On a robot's wheel axle, a chain sprocket has to stand at a fixed distance from the nearest ball bearing. Taking the bearing's outer face as datum, the sprocket's face lies at 44.4 mm. The axle between them is 29.9 mm in diameter and steps down to 25 mm at 43.4 mm. The bearing's inner ring is 30 mm inside and 40 mm outside, and for the first 30 mm the axle runs through a fixed bore of 40 mm. An end screw clamps sprocket, this part and the inner ring together with about 25 kN. Everything turns together inside a closed chain case with some damp. Ten pieces a year are wanted.

The part is a plain sleeve that passes the clamp load from sprocket to inner ring. Its length of 44.4 mm reaches 1 mm past the step in the axle, so the sprocket is clamped against the sleeve and never against the step.

The bore is 30.2 mm, an easy slide over the axle. Outside I choose 38 mm: it turns with 1 mm to spare all round in the fixed bore and bears only on the inner ring. With 0.5 mm chamfers the end faces are 37 mm across, or 359 mm², so 25 kN gives 70 MPa. Mild steel S235 carries that easily.

It is turned from bar, with both ends faced parallel so that the clamp doesn't bend the axle, and zinc-plated against damp.

The model, in build123d:

```python
"""Sprocket spacer."""

from build123d import *

LEG_IN = 802
CHAIN_X = 826
TOOTH_W = 7.2
JOURNAL = 30
BEARING_W = 16
BEARING_GAP = 16
BARREL_L = 84
SEAT_FROM = 12
SEAT_TO = SEAT_FROM + 2 * BEARING_W + BEARING_GAP
SPACER_D = 38
MOUTH_X = LEG_IN - BARREL_L
SPROCKET_X = CHAIN_X - TOOTH_W / 2
EDGE = 0.5  # lead-in and edge break


def outline(points, plane=Plane.XY, radius=0):
    """A polygon; a third number in a point is that corner's own radius."""
    flat = [p[:2] for p in points]
    turning = sum(a[0] * b[1] - a[1] * b[0] for a, b in zip(flat, flat[1:] + flat[:1]))
    with BuildSketch(plane) as shape:
        Polygon(*(flat if turning > 0 else flat[::-1]), align=None)
        for p in points:
            if r := p[2] if len(p) > 2 else radius:
                fillet(shape.vertices().sort_by_distance((*p[:2], 0))[0], r)
    return shape.sketch


def turned(profile):
    """Half section about z, as (diameter, z)."""
    return outline([(p[0] / 2, *p[1:]) for p in profile], Plane.XZ)


def stepped(start, *steps):
    """A shaft's outside from (diameter, end) steps; each step up or down has its lead-in."""
    points, before = [], 0
    for k, (d, end) in enumerate(steps):
        after = steps[k + 1][0] if k + 1 < len(steps) else 0
        points += [(d - 2 * EDGE, start), (d, start + EDGE)] if d > before else [(d, start)]
        points += [(d, end - EDGE), (max(d - 2 * EDGE, after), end)] if d > after else [(d, end)]
        start, before = end, d
    return list(dict.fromkeys(points))


SPROCKET_SPACER = (SPACER_D, JOURNAL + 0.2, SPROCKET_X - MOUTH_X - SEAT_TO)


def spacer(outside, bore, length):
    with BuildPart() as ring:
        revolve(turned([(bore, 0), *stepped(0, (outside, length)), (bore, length)]), Axis.Z)
    return ring.part


result = spacer(*SPROCKET_SPACER)
```
